Six block magnets sit in an arc around half a rope's circumference, all magnetised along the rope. At each end of the row we need a piece that gathers their flux, evens it out round the arc and leads it inward to the rope.

Datum: the rope's axis. The magnets' end faces are 12 mm wide and reach from radius 33 to 43 mm, at 15 to 165 degrees from the split plane in steps of 30. The piece drops into a slot in a plastic body and is glued there. The slot is 3.6 mm wide, with its floor at radius 33 mm, a cover of non-magnetic stainless steel (304) at 45.5 mm, and its ends 3 mm above the split plane.

It carries no load beyond the magnets' pull. Damp can get in. We use 400 a year.

The flux wants soft iron, and low-carbon S235 is soft enough and comes as sheet. A flat half ring does the whole job, so it is laser-cut and needs no other shaping. Nickel plating keeps the damp off, and is thin enough not to hold the magnets away.

The 3.04 mm sheet nearly fills the 3.6 mm slot and leaves room for glue. The inner radius is 33.3 mm, as close to the rope as the slot's floor allows with a little play, because every millimetre of gap costs field. The outer radius of 45 mm covers the magnets' faces to their tops and stays clear of the cover.

The ring is unbroken from the first magnet to the last, so a weak magnet is helped by its neighbours. It stops 3 mm above the split plane, where it rests on the slot's ends.

The model, in FreeCAD:

```python
"""Pole ring."""

import math

import FreeCAD as App
import Part
from FreeCAD import Vector

bore_d = 62
liner_wall = 2
liner_r = bore_d / 2 + liner_wall
slot_play = 0.3
pole_t = 3.04
pole_in = liner_r + slot_play
pole_out = 45
trough_floor = 3


def half_ring(inner, outer, above, x=0):
    """The face of a ring about the rope's axis, cut off at that height."""
    y_in = math.sqrt(inner**2 - above**2)
    y_out = math.sqrt(outer**2 - above**2)
    out_right, out_left = Vector(x, y_out, above), Vector(x, -y_out, above)
    in_right, in_left = Vector(x, y_in, above), Vector(x, -y_in, above)
    edges = [
        Part.Arc(out_right, Vector(x, 0, outer), out_left).toShape(),
        Part.LineSegment(out_left, in_left).toShape(),
        Part.Arc(in_left, Vector(x, 0, inner), in_right).toShape(),
        Part.LineSegment(in_right, out_right).toShape(),
    ]
    return Part.Face(Part.Wire(edges))


ring = half_ring(pole_in, pole_out, trough_floor).extrude(Vector(pole_t, 0, 0))

result = ring
Part.show(result)
```
